The two jaws of a hand crimper rock on 7.10 mm pins, and a member on each face of the jaw stack must hold those pins together against 6.2 kN of tension at every crimp, for 25,000 crimps. From a datum midway between the pins, they lie 11 mm to either side; the wire enters the dies 15.7 mm in front and needs open space round it, while behind, nuts and screw heads swing within 4.1 mm of points 16 mm back and 10 to 12.7 mm out. Nothing may stand more than 21 mm out to the side, the jaws must slide on the inner face, and 16,000 are needed a year for oily, sometimes damp workshops.

This is a tension link with two accurate bores, so I make it a flat plate of 42CrMo4: blanked, drilled, hardened, then ground on both faces and in both bores, and last blackened and oiled against the damp. The bores are 7.14 mm, which leaves the pins 0.04 mm.

At 3 mm thick, the bearing stress is 6,200 / (7.1 × 3) = 291 MPa. The middle of the waist lies 4.3 mm behind the line of pull, so in a straight bar the front edge would see 6,200 / 47.5 mm² + 6,200 × 4.3 / 125 mm³ = 340 MPa. The hollow's 7 mm radius makes the waist a curved bar, which raises the bending part there 1.6 times: 130 + 1.6 × 213 = 470 MPa, about half the 900 MPa at which 42CrMo4 yields once hardened and tempered.

The outline is a kidney. A hollow of 7 mm radius in the front edge leaves space round the wire. The back edge bulges to 12.2 mm, which keeps the waist 15.8 mm wide and still clears the swinging nuts. The ends are rounded at 8.3 mm about the bores and reach 19.3 mm out. The plate is symmetrical, so one shape serves both faces of the stack.

The model, in FreeCAD:

```python
"""Link plate."""

import math
import FreeCAD as App
import Part
from FreeCAD import Vector

INCH = 25.4
LINK_T = 3
PIVOT = (0, 11)
PIVOT_D = 9 / 32 * INCH  # bore for the 7.10 mm pin
LINK_R, LINK_NOTCH_R, LINK_BELLY = 8.3, 7, 12.2
PIVOTS = [(PIVOT[0], side * PIVOT[1]) for side in (1, -1)]

end, notch = PIVOT[1] + LINK_R, Vector(-math.sqrt((LINK_R + LINK_NOTCH_R) ** 2 - PIVOT[1] ** 2), 0, 0)
inflection = Vector(*PIVOT, 0) + (notch - Vector(*PIVOT, 0)).normalize() * LINK_R

top, bottom = Vector(0, end, 0), Vector(0, -end, 0)
lower_inflection = Vector(inflection.x, -inflection.y, 0)

belly = Part.Ellipse(top, Vector(LINK_BELLY, 0, 0), Vector(0, 0, 0))
outline = Part.Wire([
    belly.toShape(0, math.pi),
    Part.Arc(bottom, Vector(-LINK_R, -PIVOT[1], 0), lower_inflection).toShape(),
    Part.Arc(lower_inflection, Vector(notch.x + LINK_NOTCH_R, 0, 0), inflection).toShape(),
    Part.Arc(inflection, Vector(-LINK_R, PIVOT[1], 0), top).toShape(),
])
plate = Part.Face(outline).extrude(Vector(0, 0, LINK_T))

for x, y in PIVOTS:
    plate = plate.cut(Part.makeCylinder(PIVOT_D / 2, LINK_T + 2, Vector(x, y, -1)))

result = plate
Part.show(result)
```
